- The front member of the right side frame of an open-tray delivery robot. It carries the front fixings of three trays and is in full view.
- Datum: floor under the drive axle, x rearward, z up, mm.
- Upper end: horizontal, welded to a corner piece with a 31.75 × 19.05 face, centred at x = 256, z = 1,121.
- Lower end: stands on the deck at z = 400, behind x = -300, and is welded to a rail lying on the deck.
- Trays: x = -270 to 275. Their M5 screws enter rivet nuts (7 mm holes) in the inner face at z = 601, 834 and 1,044. The front bearers can be placed along x to suit.
- Guests and staff reach the trays from the sides.
- Loads: 10 kg a tray; 100 N sideways at the top.
- Indoor, wiped daily; 300 a year.

An upright front post would stand in the way of hands at every level. A member that leans back as it rises frees the sides of the upper trays: at the top one it passes x = 1, so the front half is open.

The corner piece fixes the section, 31.75 × 19.05, and I choose a 1.2 wall in mild steel, which bends and welds easily. If this member alone took 100 N sideways at its upper end, 721 above the foot and 520 behind it, the lever would be 721 × cos 14° + 520 × sin 14° = 825 for bending at the foot, and 520 × cos 14° - 721 × sin 14° = 330 for twist. Bending gives 82,500 / 709 = 116 MPa, and twist a shear of 33,000 / (2 × 544 × 1.2) = 25 MPa. Together they count as 124 MPa, and mild steel yields at about 235, so the wall is enough.

The line is a short straight, then bends of 150, 600 and 2,400 radius through 42, 24 and 10 degrees. They follow each other without a break and end 14 degrees off upright. The foot is mitred to lie flat on the deck, centred near x = -264.

The rivet-nut holes follow the curve, at x = -211, -127 and 1, each on the tube's centre line, where the inner face is flat.

The model, in CadQuery:

```python
"""Right arch. Origin in the middle of its upper end, at x = 256.125 and z = 1121 from the floor datum; x rearward, y outward, z up."""

import math
import cadquery as cq

RIVET_NUT_HOLE = 7
DECK_Z = 400
TUBE_D, TUBE_W, TUBE_WALL, TUBE_R = 31.75, 19.05, 1.2, 2
BACK_X = 296  # rear face of the side frame's upright rear post, which the corner piece joins to this tube
POST_X = BACK_X - TUBE_D / 2
ARCH_Z, ELBOW_R = 1121, 24  # on the tube's centre line
ARCH_START_X, ARCH_BEND_X = POST_X - ELBOW_R, 140
ARCH_BENDS = [(150, 42), (600, 24), (2400, 10)]  # radius, degrees
ARCH_LEAN = 90 - sum(angle for _, angle in ARCH_BENDS)
TRAY_Z = (615, 848, 1058)
EAR_DROP = 14


def holes(points, d, plane, reach=4):
    """Cutters for holes through the sheet that lies at a plane."""
    return cq.Workplane(plane).pushPoints(points).circle(d / 2).extrude(reach, both=True)


def swept_bar(w, h, r, path):
    """A solid bar of rounded rectangular section along a path."""
    return cq.Workplane("YZ").sketch().rect(w, h).vertices().fillet(r).finalize().sweep(path)


def arch_line():
    """Points (x, z) on the arch's centre line: where each bend starts, then the end of the last, then the foot on the deck."""
    points, turn = [(ARCH_BEND_X, ARCH_Z)], 0
    for r, angle in ARCH_BENDS:
        a, b = math.radians(turn), math.radians(turn + angle)
        points.append((points[-1][0] - r * (math.sin(b) - math.sin(a)), points[-1][1] - r * (math.cos(a) - math.cos(b))))
        turn += angle
    return [*points, (points[-1][0] - (points[-1][1] - DECK_Z) * math.tan(math.radians(ARCH_LEAN)), DECK_Z)]


def arch_x(z):
    """Where the arch's centre line passes the height z."""
    turn = 0
    for (x0, z0), (_, z1), (r, angle) in zip(ARCH_LINE, ARCH_LINE[1:], ARCH_BENDS):
        a = math.radians(turn)
        if z >= z1:
            return x0 - r * (math.sin(math.acos(math.cos(a) - (z0 - z) / r)) - math.sin(a))
        turn += angle
    return ARCH_LINE[-1][0] + (z - DECK_Z) * math.tan(math.radians(ARCH_LEAN))


ARCH_LINE = arch_line()
ARCH_NUTS = [(round(arch_x(z - EAR_DROP)), z - EAR_DROP) for z in TRAY_Z]

line = [(x - ARCH_START_X, z - ARCH_Z) for x, z in ARCH_LINE]
path = cq.Workplane("XZ").lineTo(*line[0])
for point in line[1:-1]:
    path = path.tangentArcPoint(point, relative=False)
path = path.lineTo(arch_x(DECK_Z - 10) - ARCH_START_X, DECK_Z - 10 - ARCH_Z).wire()

below_deck = cq.Workplane("XY", origin=(line[-1][0], 0, line[-1][1])).rect(100, 100).extrude(-50)
nut_holes = holes(
    [(x - ARCH_START_X, z - ARCH_Z) for x, z in ARCH_NUTS],
    RIVET_NUT_HOLE,
    cq.Plane.named("XZ", origin=(0, -TUBE_W / 2, 0)),
)

result = (
    swept_bar(TUBE_W, TUBE_D, TUBE_R, path)
    .cut(swept_bar(TUBE_W - 2 * TUBE_WALL, TUBE_D - 2 * TUBE_WALL, TUBE_R - TUBE_WALL, path))
    .cut(below_deck)
    .cut(nut_holes)
)
```
